Camera and video unit, 11 g together, are to float on four small isolators so that rotor shake doesn't reach the picture. Design the isolator; 48,000 a year.

Each sits between two parallel plastic plates, both 0.9 thick with a 3.0 mm hole. Taking the isolator's middle as datum, the facing surfaces are at +2.25 and -2.25. It must hold in both holes without tools or glue, and survive being pulled out for repair.

The rotors turn at 260 to 273 Hz in a hover. The floating parts should ring well below that in every direction. They have 1 mm of free travel before they touch anything.

Eleven grams is very little, so a solid rubber plug of this size would be too stiff to isolate it. The isolator is a hollow ball instead: 4.2 mm across, with a 3 mm cavity and a wall of (4.2 - 3) / 2 = 0.6. In silicone of 30 Shore A, I estimate that the floating parts would ring between 41 and 175 Hz. That is below the hover, but not well below it as asked: in the stiffest direction 1 / ((260 / 175)² - 1) = 83% of the shake would still come through. So the silicone is 10 Shore A. Its modulus is about 0.4 MPa instead of 1.1, which brings the range down by √(0.4 / 1.1) = 0.6, to between 25 and 106 Hz, and lets at most 20% through. That is still to be tested, and so is the hold of the softer barbs. The softer balls also give way more: under their own weight the floating parts sag by up to 9810 / (2π × 25)² = 0.4 mm of their 1 mm, so a flight must show whether they touch in hard turns.

Both ends are alike, so it can't go in upside down. Each has a flat shoulder against its plate, a 3.0 neck 0.9 long, and a 3.9 barb that catches 0.45 behind the hole's edge. The barb is 1 mm high and tapers over 0.7 of that, so it pulls through by hand.

A 2 mm bore runs right through. It lets the barbs squeeze inward, and the pressed part strips off the core's 3 mm bulb through it.

The part in OpenSCAD (millimetres):

```openscad
// Damper, in silicone of 10 Shore A. Hollow, alike at both ends; its middle is at z = 0.

$fn = 96;

LEAD_IN = 0.3;
SEAT_Z = 6.3;
SEAT_T = 0.9;
CRADLE_Z = 11.7;
DAMPER_BALL = 4.2;
DAMPER_WAIST = 3.2;
DAMPER_NECK = 3;
DAMPER_BARB = 3.9;
DAMPER_BARB_H = 1;
DAMPER_FLANGE = 0.8;
DAMPER_BORE = 2;
DAMPER_HOLLOW = 3;  // the ball is a thin shell, whose core strips out through the bore

half = (CRADLE_Z - SEAT_Z - SEAT_T) / 2;
tip = half + SEAT_T + DAMPER_BARB_H;

// One end's outline as [radius, z], from the waist to the bore
end = [
    [DAMPER_WAIST / 2, half - DAMPER_FLANGE - 0.2],
    [DAMPER_BALL / 2, half - DAMPER_FLANGE + 0.3],
    [DAMPER_BALL / 2, half],
    [DAMPER_NECK / 2, half],
    [DAMPER_NECK / 2, half + SEAT_T],
    [DAMPER_BARB / 2, half + SEAT_T],
    [DAMPER_BARB / 2, half + SEAT_T + LEAD_IN],
    [DAMPER_NECK / 2, tip],
    [DAMPER_BORE / 2, tip]
];

// The ball's arc, from waist to waist
bulge = (DAMPER_BALL - DAMPER_WAIST) / 2;
arc_r = (pow(end[0][1], 2) + pow(bulge, 2)) / (2 * bulge);
arc_x = DAMPER_BALL / 2 - arc_r;
arc_a = asin(end[0][1] / arc_r);
arc_steps = 32;

module profile() {
    difference() {
        polygon(concat(
            end,
            [for (i = [len(end) - 1 : -1 : 0]) [end[i][0], -end[i][1]]],
            [for (i = [1 : arc_steps - 1])
                let (a = arc_a * (2 * i / arc_steps - 1))
                [arc_x + arc_r * cos(a), arc_r * sin(a)]]
        ));
        circle(d = DAMPER_HOLLOW);
    }
}

rotate_extrude() profile();
```
